On each side of a tracked mower, a wheel-carrying beam runs alongside the frame's side plate, and this part joins the two along their length. The facing surfaces are upright, parallel and 35 mm apart. Measured forward from the corner where the plate's lower edge ends at the rear, the beam's top plate starts at 29 mm and narrows to a 17 mm strip along this side at 557, and a cross tube of the frame stands at 17. The lower edge of the plate is 17 mm below the beam's top. The track loads the beam 91 mm outside the plate with 900 N upward, and with 620 N sideways at the ground, 163 mm below the beam's top. Mud and water reach it everywhere. At two per machine, 600 are needed a year.

The load twists the beam about the frame: 900 × 0.074 + 620 × 0.145 comes to about 160 N m at this part's centre. A closed section suits that. Square tube of 35 × 35 × 2.5 fills the gap exactly and resists twist over a hundred times better than the same steel as open strips. If all the twist ran along it to the cross tube, the shear would be 160,000 / (2 × 32.5² × 2.5) = 30 MPa, low for S235.

It is standard tube sawn to 552 mm, so it reaches from the end of the plate's lower edge almost to where the beam's top is cut away. Both ends are square, ready to be closed against water. A 3 mm hole in the underside, 60 mm from one end, lets hot air out while the last seam is welded. Left open it would let water in, where no paint protects the steel, so it is closed with a dab of polyurethane sealant after painting.

The part in build123d (millimetres):

```python
"""Side tube. Welded between side plate and beam: its closed section leads the track's twist back to the cross tube.

x runs forward along the tube, z up; the origin is its middle, 276 forward of the plate's rear corner and 17.5 below the beam's top.
"""

from build123d import *

DOWN = (0, 0, -1)
VENT_D, VENT_END = 3, 60  # vent hole in the underside: diameter, distance from the front end
TRACK_X = 405
RAIL_X = 314
BEAM_W = 112
SIDE_TUBE, SIDE_TUBE_WALL, SIDE_TUBE_Y = TRACK_X - BEAM_W / 2 - RAIL_X, 2.5, (-190, 362)  # 35 square, flush with the beam's top


def seat(point, way):
    """Places a part that is drawn along z at a point, with its z along way."""
    return Plane(point, z_dir=way).location


size = SIDE_TUBE
wall = SIDE_TUBE_WALL
half_length = (SIDE_TUBE_Y[1] - SIDE_TUBE_Y[0]) / 2

with BuildPart() as part:
    with BuildSketch(Plane.YZ):
        RectangleRounded(size, size, 2 * wall)
        RectangleRounded(size - 2 * wall, size - 2 * wall, wall, mode=Mode.SUBTRACT)
    extrude(amount=half_length, both=True)
    with Locations(seat((half_length - VENT_END, 0, -size / 2), DOWN)):
        Hole(VENT_D / 2, wall + 1)

result = part.part
```
